Design a lid for the outer side of a right-angle fibre channel. It must stay on until released by hand, then lift away along the bend's bisector.

Radii are from the bend's centre, lengths from the bend's start along each leg, widths from the middle plane. The channel's rims lie at radius 99.6 round the bend and up to 28, then fall to 95.6 at 38. Its walls are 29.9 out at the rim, leaning in by 1.5° below it. Beyond 37 they step in to 27.8 with ducts fitted, up to the end at 74.8, where the duct's own lid butts.

Each wall has a tab on each leg, from 5 to 27, underside at radius 97.3, tip 33.3 out, its end nearer the bend slanted at 42° to the leg. Squeezing the walls draws the tabs in by 3.3 mm. Indoor use, UL 94 V-0, 20,000 a year.

Since the channel's walls do the flexing, the lid can be stiff and plain: a 2 mm shell of flame-retardant ABS, injection moulded and drawn along the bisector.

Its underside lands on the rims at radius 99.6. Skirts reach down to radius 92.6. Inside they stand 30.4 mm out round the bend, about 0.5 mm clear of the walls at the rim, and step in to lie against the narrower ends, 27.8 mm out. The step is a slanted ramp.

Four windows take the tabs. Each sill is at radius 97.0, leaving 0.3 mm under the tab, which bears across the skirt's full 2 mm. The windows break through the corner of lid and skirt, so the two mould halves shut on each other there and no slides are needed. Their ends towards the bend slant within 3° of the bisector, so they clear both the tool and the tabs. Below each window the skirt's inner edge is bevelled 1.4 × 2.5 mm to guide it over the tab.

The part in FreeCAD (millimetres):

```python
"""Cover."""

import FreeCAD as App
import Part
from FreeCAD import Vector
import math

SIZE = 176.4
DEPTH = 52.8
WALL = 2
EDGE = 0.5  # radius on free edges
BLEND = 2  # radius on creases
PLAY = 0.3
RUN_OUT = 4  # length over which a lead-in fades away
LEAN = math.tan(math.radians(1.5))  # draft of walls and skirts
R_FLOOR = 50.8  # least bend radius of the fibre
R_UNDER = R_FLOOR - WALL
R_LID = R_UNDER + DEPTH
R_RIM = R_LID - WALL
LEG = SIZE - R_LID
DUCT = 50.8
ROOT_HALF = DUCT / 2  # serves only to pick out the lid's side edges, which lie further out
END_HALF = 29.7  # the narrow skirts lie against the channel's narrower ends once a duct spreads these
WIDE_HALF = 32.4
R_SKIRT = R_LID - 9
LID_EDGE = 0.8
RAMP_TOP, RAMP_FOOT = 35.5, 46  # where the ramp leaves the narrow skirt
RAMP_RUN = 3.5
SKIRT_LEAD = (1.4, 2.5)  # lead-in inside the skirt under each window, across and high
LEAD_TO = 39  # where it ends, past the tab as the cover is offered along the bisector
TAB_HALF = 33.3
TAB_THICK = 2.3
R_TAB = R_RIM - TAB_THICK
R_SILL = R_TAB - PLAY
WINDOW_FROM, WINDOW_TO = 2, 28
SLANT = 1 / math.tan(math.radians(42))  # the ends towards the bend lie 3 degrees off the bisector
BISECTOR = Vector(0, 1, -1)  # normal of the plane between the legs


def flank(half, r0, r1):
    """Corners of a filled half section that is half wide at r0 and widens towards r1."""
    return [(0, r0), (half, r0), (half + abs(r1 - r0) * LEAN, r1), (0, r1)]


def slanted(start, end, r_top, r_low):
    """Side outline of a tab or window: square towards the duct, slanted towards the bend."""
    return [(-end, r_top), (-end, r_low), (-start - (r_top - r_low) * SLANT, r_low), (-start, r_top)]


def outline(corners):
    """Closed polygon through the corners."""
    return Part.makePolygon(corners + corners[:1])


def ramp_plane():
    """The slanted face between the cover's narrow and wide skirts."""
    top = Vector(END_HALF, -RAMP_TOP, R_LID)
    foot = Vector(END_HALF + (R_LID - R_SKIRT) * LEAN, -RAMP_FOOT, R_SKIRT)
    across = Vector(WIDE_HALF - END_HALF, RAMP_RUN, 0)
    normal = (foot - top).cross(across)
    normal.normalize()
    return top, normal


def wedge(across, along):
    """Section of the cut that chamfers an inside corner lying at the origin."""
    return [(across, 0), (-across / 2, 1.5 * along), (-across / 2, 0)]


def lead_in(size, half, r, start, end):
    """The cut that chamfers the inside of a lower edge; it runs out towards start and end."""
    sections = []
    for at, drop in ((start, size[1]), (start + RUN_OUT, 0), (end - RUN_OUT, 0), (end, size[1])):
        sections.append(outline([Vector(half + x, -at, r - drop + z) for x, z in wedge(*size)]))
    return Part.makeLoft(sections, True, True)


def elbow(half_leg):
    """A whole piece from one half of its level leg: both legs and the bend between them."""
    origin = Vector(0, 0, 0)
    whole_leg = half_leg.fuse(half_leg.mirror(origin, Vector(1, 0, 0))).removeSplitter()
    section = max(whole_leg.Faces, key=lambda f: f.CenterOfMass.y)
    bend = section.revolve(origin, Vector(-1, 0, 0), 90)
    return whole_leg.multiFuse([bend, whole_leg.mirror(origin, BISECTOR)])


def cover_body(inset=0):
    """Half of one leg of the cover, filled: its outside, or with inset the room under the lid."""
    top, normal = ramp_plane()
    beyond = Part.makeCylinder(2 * SIZE, 2 * SIZE, top - normal * inset, normal)
    narrow, wide = [
        Part.Face(
            outline([Vector(x, 0, z) for x, z in flank(half - inset, R_LID - inset, R_SKIRT)])
        ).extrude(Vector(0, -LEG, 0))
        for half in (END_HALF, WIDE_HALF)
    ]
    body = wide.cut(beyond).fuse(narrow).removeSplitter()
    ramp = [f for f in body.Faces if f.normalAt(0, 0).cross(normal).Length < 1e-4][0]
    creases = sorted(ramp.Edges, key=lambda e: e.Length)[-2:]
    body = body.makeFillet(BLEND, creases)
    lid = max(body.Faces, key=lambda f: f.CenterOfMass.z)
    corner = [e for e in lid.Edges if e.CenterOfMass.x > ROOT_HALF]
    return body.makeFillet(EDGE if inset else LID_EDGE, corner)


leg = cover_body().cut(cover_body(WALL))
# The skirt's edge is rounded, and bevelled inside where the tab comes up
skirt_edge = min(leg.Faces, key=lambda f: f.CenterOfMass.z)
leg = leg.makeFillet(EDGE, sorted(skirt_edge.Edges, key=lambda e: e.CenterOfMass.y)[1:-1])
leg = leg.cut(lead_in(SKIRT_LEAD, WIDE_HALF - WALL + (R_RIM - R_SKIRT) * LEAN, R_SKIRT, WINDOW_FROM, LEAD_TO))
# Latch window through the corner of lid and skirt
window = Part.Face(
    outline([Vector(END_HALF, y, z) for y, z in slanted(WINDOW_FROM, WINDOW_TO, R_LID, R_SILL)])
).extrude(Vector(TAB_HALF - END_HALF, 0, 0))
sill_corners = [
    e
    for e in window.Edges
    if e.CenterOfMass.z < R_SILL + 0.01 and abs(e.tangentAt(e.FirstParameter).x) > 0.99
]
leg = leg.cut(window.makeFillet(EDGE, sill_corners))
middle = Vector(END_HALF, -(WINDOW_FROM + WINDOW_TO) / 2, R_LID)
leg = leg.makeFillet(LID_EDGE, [min(leg.Edges, key=lambda e: (e.CenterOfMass - middle).Length)])

result = elbow(leg)
Part.show(result)
```
